Design the fixed core of a drone's direct-drive rotor motor, 160,000 a year. Heights count from its foot, which four M5 screws hold to the arm on a 28 mm radius. A wound stator of 72 mm bore sits from 21 to 54 mm. Two sealed bearings, 25 x 37 x 7 mm, start at 5 and 45 mm, with a spacer between their outer rings; from below, a ring on the arm's mount enters 5 mm and closes the stack. The shaft leaves at the top with a 28.5 mm collar. The core takes 16 N m at peak and up to 220 N of thrust along the shaft in either direction, in spray and dust.

Stator and bearings must share one axis, or the motor's air gap becomes uneven. I therefore make one A380 die casting and turn the stator seat and the bearing bore on it.

It has an inner tower for the bearings and an outer sleeve for the stator, joined by a 3 mm floor and four ribs. The ribs stand over the four screws and widen to 9.6 mm at the bottom, which gives room for 10 mm of M5 thread. The stator rests on a ledge at 21 mm and is bonded; 16 N m over its 33 mm length is only about 0.06 MPa in the glue.

The upper bearing is pressed against a shoulder at 52 mm, with a 33 mm opening for the shaft's collar. Below it the bore is 0.045 mm wider, so the lower bearing slides in and is bonded. No pressing force then has to cross its balls.

CAD program (FreeCAD, mm):

```python
"""Motor base. Bearing tower and stator carrier, joined by a floor and four ribs"""

import math
import FreeCAD as App
import Part
from FreeCAD import Vector

STATOR_BORE = 72
STATOR_Z = 21
STATOR_H = 33
BEARING_D = 37
BEARING_W = 7
BEARING_Z = (5, 45)
BEARING_SEAT, BEARING_WAY = BEARING_D - 0.015, BEARING_D + 0.03  # the upper bearing is pressed in (M6), the lower one slides in and is bonded
MOTOR_SCREW_R = 28


def polar(r, degrees):
    return r * math.cos(math.radians(degrees)), r * math.sin(math.radians(degrees))


def slope(degrees):
    return math.tan(math.radians(degrees))


MOTOR_SCREWS = [polar(MOTOR_SCREW_R, 45 + 90 * k) for k in range(4)]
PITCH = {3: 0.5, 4: 0.7, 5: 0.8, 6: 1, 8: 1.25, 18: 1, 24: 1.5, 26: 1.5}
UP = Vector(0, 0, 1)


def span(x0, x1, y0, y1, z):
    corners = [Vector(x0, y0, z), Vector(x1, y0, z), Vector(x1, y1, z), Vector(x0, y1, z)]
    return Part.makePolygon(corners + corners[:1])


def prism(x0, x1, y0, y1, z0, z1, draft):
    """The rectangle extruded from z0 to z1, narrowing by the draft."""
    inset = (z1 - z0) * slope(draft)
    first = span(x0, x1, y0, y1, z0)
    last = span(x0 + inset, x1 - inset, y0 + inset, y1 - inset, z1)
    return Part.makeLoft([first, last], True, True)


def spun(profile):
    """The profile of (radius, z) revolved about z."""
    points = [Vector(r, 0, z) for r, z in profile]
    return Part.Face(Part.makePolygon(points + points[:1])).revolve(Vector(0, 0, 0), UP, 360)


def tapped(x, y, d, depth):
    """A hole with the drill's point; a tapped hole is drilled two pitches deeper than its thread."""
    r = d / 2
    core, deep = (d - PITCH[d]) / 2, depth + 2 * PITCH[d]
    cutter = spun([(0, 0), (r, 0), (r, depth), (core, depth), (core, deep), (0, deep + 0.6 * core)])
    return cutter.translated(Vector(x, y, 0))


BASE_TOP = STATOR_Z + STATOR_H
BASE_SEAT = STATOR_BORE - 0.04
BASE_SHOULDER = BEARING_Z[1] + BEARING_W

seat, bore, slip = BASE_SEAT / 2, BEARING_SEAT / 2, BEARING_WAY / 2
outside = [(seat, STATOR_Z), (seat, BASE_TOP - 0.5), (seat - 0.5, BASE_TOP)]
inside = [(16.5, BASE_SHOULDER), (bore, BASE_SHOULDER), (bore, BEARING_Z[1]), (slip, BEARING_Z[1] - 1), (slip, 0.5), (slip + 0.5, 0)]

base = spun([(37.6, 0), (37.2, STATOR_Z), *outside, (34, BASE_TOP), (33.3, 3), (21.6, 3), (20.9, BASE_TOP), (16.6, BASE_TOP), *inside])
floor_edges = [e for e in base.Edges if isinstance(e.Curve, Part.Circle) and abs(e.CenterOfMass.z - 3) < 0.01]
base = base.makeFillet(1, floor_edges)

ribs = []
for k in range(4):
    for rib in (prism(20, 35, -4.8, 4.8, 2, 15, 2), prism(20, 35, -1.6, 1.6, 14, 44, 1)):
        ribs.append(rib.rotated(Vector(0, 0, 0), UP, 45 + 90 * k))
base = base.fuse(ribs).removeSplitter()

base = base.cut([tapped(x, y, 5, 10) for x, y in MOTOR_SCREWS])

result = base
Part.show(result)
```
